Six TO-247 devices of a 1.4 kW power supply need one common heat sink, standing on their circuit board in a forced flow of room air along x. Datum: lower front corner of the first cooling face; y out of that face, z up from the board (mm).

- Package bodies: 15.9 wide, z = 8 to 29; leads run down 7 in front of the cooling face.
- Two devices on y = 0, with M3 screws at x = 25 and 51, z = 22.8.
- Four live ones on y = 12.5, at x = 86, 111, 136 and 161. Their insulating pad reaches 4 above the packages and may not be pierced. Bought clips straddle a 4 wall and catch at z = 21.
- M3 screws from the board at (10, -3) and (160, -3).
- On top: 85 °C thermostat, 20 high, M3 at (42, -3) and (66, -3). Sensor: M3 at x = 136, z = 43.5.
- Limits: x = -0.5 to 174.5; cover at z = 73.9.
- 400 a year.

Two ways of holding the devices shape this section. The screwed pair sits on an upright spine 6 mm thick. The live four sit on a separate rib, 4 mm thick, where clips press them on and no screw goes through their insulation. A groove 0.6 mm deep in the back of the rib catches the clips. The rib is 33 mm high: the packages end at 29 mm and the pad needs 4 mm more.

All this is constant along the length, and so are the six cooling fins on the back, which lie along the air flow. It is therefore extruded in 6063-T6, sawn to 170 mm and black anodised.

Over the first 71 mm the rib and the front of the foot are milled away, as the leads of the screwed devices come down there.

The spine is 48 mm high. With the thermostat on top that makes 68 mm, 5.9 mm below the cover. The threads for the screwed devices and the sensor go through the spine between fins. Device temperatures are to be tested.

The model, in CadQuery:

```python
"""Supply heat sink. The origin is the lower front corner of its device face."""

import cadquery as cq

BAR_X, BAR_L, BAR_Y, BAR_H, BAR_SPINE, BAR_STEP = 167, 170, 83, 48, 6, 71  # supply sink; BAR_Y is its device face
LEDGE_Y, LEDGE_T, LEDGE_H = 12.5, 4, 33  # its low rib, which the saddle clips straddle
BAR_SCREWS = [(x, BAR_Y - BAR_SPINE / 2) for x in (177, 327)]
BAR_DIODES = (192, 218)
BAR_SENSOR = (303, 43.5)  # x, and height on the device face
CUTOUT_PITCH = 24
BAR_CUTOUT = (221, BAR_Y - BAR_SPINE / 2)
CUTOUT_SCREWS = [(BAR_CUTOUT[0] + s * CUTOUT_PITCH / 2, BAR_CUTOUT[1]) for s in (-1, 1)]
TAB_HOLE_Z = 22.8
BAR_TAPPED = [*[(x, TAB_HOLE_Z) for x in BAR_DIODES], BAR_SENSOR]


def rect(y0, z0, y1, z1):
    return (
        cq.Workplane("YZ", origin=(0, y0, z0))
        .rect(y1 - y0, z1 - z0, centered=False)
        .extrude(BAR_L)
    )


fins = (
    cq.Workplane("YZ")
    .pushPoints([(-2 * BAR_SPINE, BAR_H - 7 * k - 2) for k in range(6)])
    .rect(BAR_SPINE, 2, centered=False)
    .extrude(BAR_L)
)

sink = (
    rect(-BAR_SPINE, 0, 0, BAR_H)
    .union(rect(-2 * BAR_SPINE, 0, LEDGE_Y, 5))
    .union(rect(LEDGE_Y - LEDGE_T, 0, LEDGE_Y, LEDGE_H))
    .cut(rect(LEDGE_Y - LEDGE_T, 19, LEDGE_Y - LEDGE_T + 0.6, 25))  # the clips catch in this groove
    .union(fins)
    .cut(cq.Workplane("XY").box(BAR_STEP, LEDGE_Y, BAR_H, centered=False))
)

sink = (
    sink.copyWorkplane(cq.Workplane("XZ"))
    .pushPoints([(x - BAR_X, z) for x, z in BAR_TAPPED])
    .circle(1.5)
    .cutBlind(BAR_SPINE)
)

bottom = [(x - BAR_X, y - BAR_Y) for x, y in BAR_SCREWS]
top = [(x - BAR_X, y - BAR_Y) for x, y in CUTOUT_SCREWS]
for radius, depth in ((1.5, 8), (1.25, 10)):
    sink = (
        sink.copyWorkplane(cq.Workplane("XY"))
        .pushPoints(bottom)
        .circle(radius)
        .cutBlind(depth)
        .copyWorkplane(cq.Workplane("XY", origin=(0, 0, BAR_H)))
        .pushPoints(top)
        .circle(radius)
        .cutBlind(-depth)
    )

result = sink
```
